Each front corner of a driverless pallet truck rests on a sprung swivel castor, and this part joins that castor to the frame. Measure from the corner where the side plate's inner face meets the bulkhead's front face. The castor's swivel axis is 133 mm from the side plate and 101 mm ahead of the bulkhead, with four M8 holes 60 mm apart across the truck and 80 mm along it. A scanner's bracket lies on top, with M5 threads 21 and 69 mm from the side plate and 149 mm ahead; the scanner's body begins 183 mm ahead, at the same height. One cable must pass 41 mm from the side plate and 26 mm ahead. The castor trails by 38 mm and presses up with 1.4 kN at most on its springs, or 3 kN if it strikes its stop. The two corners are mirror images, and 800 seats are needed a year.

Side plate and bulkhead meet at a right angle, so a flat plate welded along both edges is enough. It measures 201 by 169 mm and stops 14 mm short of the scanner.

The worst load is 3 kN with the castor's wheel turned forward, 101 + 38 = 139 mm from the bulkhead. If the bulkhead's weld took it all, 417 N m on a 201 × 12 section would give 86 MPa. That suits S355 under repeated knocks; 8 mm plate would see about 190 MPa.

All holes are plain and go straight through: 9 mm for the castor, 5.5 mm for the bracket's screws, which come from below, and 20 mm for a cable bush. So one laser-cut blank, turned over, serves both corners. The free inner corner is rounded to 20 mm. The plate is coated with the chassis.

CAD program (FreeCAD, mm):

```python
"""Castor seat. x runs outward from the truck's middle, y back toward the bulkhead, z up from the plate's underside; side plate and bulkhead meet at x = 441, y = 344."""

import FreeCAD as App
import Part
from FreeCAD import Vector

SIDES = (-1, 1)
CLEAR = {3: 3.4, 4: 4.5, 5: 5.5, 6: 6.6, 8: 9, 10: 11, 12: 13.5}
SIDE_IN = 441
WALL_Y = 352
BULKHEAD_T = 8
BULKHEAD_Y = WALL_Y - BULKHEAD_T
DECK_T = 12
SEAT_WAY = (400, 318)
BUSH_HOLE = 20
SCANNER_SCREWS = [(372, 195), (420, 195)]
CASTOR_AT = (308, 243)
CASTOR_HOLES = (60, 80)


def grid(across, along, x=0, y=0):
    return [(x + i * across / 2, y + j * along / 2) for i in SIDES for j in SIDES]


def holes(points, d):
    return [Part.makeCylinder(d / 2, DECK_T + 2, Vector(x, y, -1)) for x, y in points]


plate = Part.makeBox(SIDE_IN - 240, BULKHEAD_Y - 175, DECK_T, Vector(240, 175, 0))
corner = Vector(240, 175, DECK_T / 2)
plate = plate.makeFillet(20, [e for e in plate.Edges if e.CenterOfMass.distanceToPoint(corner) < 0.01])
plate = plate.cut(
    holes(grid(*CASTOR_HOLES, *CASTOR_AT), CLEAR[8])
    + holes(SCANNER_SCREWS, CLEAR[5])
    + holes([SEAT_WAY], BUSH_HOLE)
)

result = plate
Part.show(result)
```
